A hanging mast has two channel uprights, 130 deep. At the top, each must pass its load into a bolted flange much longer than the upright. Design the piece that does this on one side. Datum: the upright's front top corner; x runs backward, z up.

- It lies on the upright's outer face, x 0 to 130, and is welded there.
- Flange on top at z 0, from x -195 to 335, with M16 bolts at -165, -105, -45, 175, 235 and 295.
- A back plate meets it at x 327 to 335, from z 0 to -592.
- A hoist shelf meets its inner face at z -232 to -242.
- A hose and a cable pass through to a duct box outside, at x 210 and 270, z -337, each through a 40 opening.
- An M10 lifting eye at x -135, z -25.
- Cable ducts pass 14 outside the upright's face.
- The carriage's foot box reaches outward across the front of the upright and the piece, its near face at x -18. At the top of the stroke it rises to z -657.
- Moment 2.9 kN m in the plane of the piece. 25 a year.

Taken straight from the 130 deep upright, 2.9 kN m would pull with about 22 kN at its edge. Spread over the six flange bolts, the end ones see 2.9 x 0.23 / 0.188 = 3.5 kN. So the piece is a gusset plate that widens from the upright to the full 530 of the flange.

It is 8 mm S355, laser-cut in one piece, which stays inside the 14 mm to the ducts. Even at its narrow end, 166 wide and without the upright's help, 2.9 kN m / 36.7 cm³ would be only 79 MPa.

The plate runs 1,222 down the upright and narrows to 166 there, so the stiffness falls off gradually. At the front a nose 55 deep carries the flange's overhang and the lifting eye. Below it the front edge is steep: at z -657 it stands only 12.5 ahead of the upright, so the foot box passes with 5.5 to spare. The two 40 holes and the 11 hole for the eye are cut with the outline. It is painted with the mast.

The part in CadQuery (millimetres):

```python
"""Near head side, drawn lying flat: the brief's z runs along y here, and the thickness runs along z, outward from the upright's face."""

import cadquery as cq

CLEAR = {3: 3.4, 4: 4.5, 5: 5.5, 6: 6.6, 8: 9, 10: 11, 12: 13.5, 16: 17.5}  # ISO 273, medium
EDGE_BREAK = 0.3  # chamfer on the cut edges of large plates and long sections
RAIL_Z = 3592
HANGER_DROP = 64
FRAME_T = 15
FRAME_Z = RAIL_Z - HANGER_DROP - FRAME_T
RING_H = 56
FRAME_SKIM = 0.4  # the frame's underside is ground flat for the ring
SPIGOT_H = 4.6
RING_Z = FRAME_Z + FRAME_SKIM - RING_H
BEAM_T = 10
SEAT_T = 15 - SPIGOT_H
BEAM_Z = round(RING_Z - SEAT_T - BEAM_T)
MAST_X = 430
FLANGE_X = 235
FLANGE_T = 15
HEAD_Z = BEAM_Z - FLANGE_T
SIDE_T = 8
HEAD_BACK = 765
BACK_Z = 2830
GUSSET_Z, GUSSET_W, NOSE_X, NOSE_H, FLARE = 2200, 166, 350, 55, (412, 3015)
EYE_FRONT = (295, 3397)
TRUNK_Z = 3085
TRUNK_PORTS, TRUNK_PORT_D = (640, 700), 40  # hose, cable


def corner(x, z):
    """Selects the plate's upright edge at the station x, z."""
    return cq.selectors.NearestToPointSelector((x - MAST_X, z - HEAD_Z, SIDE_T / 2))


result = (
    cq.Workplane("XY", origin=(-MAST_X, -HEAD_Z, 0))
    .polyline([
        (MAST_X, GUSSET_Z),
        (MAST_X + GUSSET_W, GUSSET_Z),
        (HEAD_BACK, BACK_Z),
        (HEAD_BACK, HEAD_Z),
        (FLANGE_X, HEAD_Z),
        (FLANGE_X + 10, HEAD_Z - NOSE_H),
        (NOSE_X, HEAD_Z - NOSE_H),
        FLARE,
    ])
    .close()
    .extrude(SIDE_T)
    .edges("|Z").edges(corner(FLANGE_X + 10, HEAD_Z - NOSE_H)).fillet(5)
    .edges("|Z").edges(corner(NOSE_X, HEAD_Z - NOSE_H)).fillet(10)
    # the cut edges are chamfered along both skins, all but the round holes
    .faces("|Z").edges().chamfer(EDGE_BREAK)
    .pushPoints([EYE_FRONT]).circle(CLEAR[10] / 2).cutBlind(SIDE_T)
    .pushPoints([(x, TRUNK_Z) for x in TRUNK_PORTS]).circle(TRUNK_PORT_D / 2).cutBlind(SIDE_T)
)
```
